- Job: the end fitting that joins one frame tube squarely to the side of another on a barbell rack, so that the buyer can bolt the rack together.
- It seats against a 60 x 60 mm painted tube with 4 mm corner radii.
- Datum: the joint's centre. Two M10 carriage bolts cross the 60 mm tube at 55 mm above and below it; their nuts and 20 mm washers bear on this part.
- A square tube, 60 or 50 mm across, is welded centrally to its back. Some of these tubes are closed at both ends by the joint, and are powder coated after welding.
- Load: up to 115 Nm of twist about the joint's normal, from plates hung beside it.
- Indoors, sometimes damp.
- Four in each rack, 80,000 a year.

Two bolts in clearance holes would let the joint twist by their play. A U-shape around the tube's sides limits that, so I fold 3 mm mild steel strip into a channel 61 mm wide inside, 0.5 mm clear on each side for paint. The 18 mm flanges overlap the tube by 15 mm. The inside bend radius of 3 mm stays clear of the tube's 4 mm corners.

The length is 140 mm: the bolts are 110 mm apart, and 15 mm remains beyond each centre. With a 60 mm tube welded on, each washer still clears it by 15 mm, enough for a spanner. The bolt holes are 11 mm square with rounded corners. An 11 mm hole in the middle vents the closed tube.

At 80,000 a year it is stamped and bent, then welded and powder coated with its frame.

CAD program (CadQuery, mm):

```python
"""Channel. The origin is the middle of its welded back; y runs up the 60 mm tube that it seats against, and z points into that tube."""

import cadquery as cq

UPRIGHT = (60, 60, 2)
THIN = 3
PLAY = 0.5
M10_HOLE = 11
JOINT_L = 140
JOINT_PITCH = 110
CHANNEL_H = 18


def u_shape(inside, height, thickness, width):
    """Strip folded about y at an inside radius of one thickness."""
    outer = (
        cq.Workplane("XY")
        .box(inside + 2 * thickness, width, height, centered=(True, True, False))
        .edges("|Y and <Z")
        .fillet(2 * thickness)
    )
    inner = (
        cq.Workplane("XY", origin=(0, 0, thickness))
        .box(inside, width, height, centered=(True, True, False))
        .edges("|Y and <Z")
        .fillet(thickness)
    )
    return outer.cut(inner)


def square_holes(depth):
    """Two square holes for the shanks of M10 carriage bolts, whose nuts bear here."""
    return (
        cq.Workplane("XY")
        .rarray(1, JOINT_PITCH, 1, 2)
        .rect(M10_HOLE, M10_HOLE)
        .extrude(depth)
        .edges("|Z")
        .fillet(1.5)
    )


across = UPRIGHT[0]

result = (
    u_shape(across + 2 * PLAY, CHANNEL_H, THIN, JOINT_L)
    .cut(square_holes(THIN))
    .faces("<Z")
    .workplane(origin=(0, 0, 0))
    .hole(M10_HOLE)  # vents the welded tube
)
```
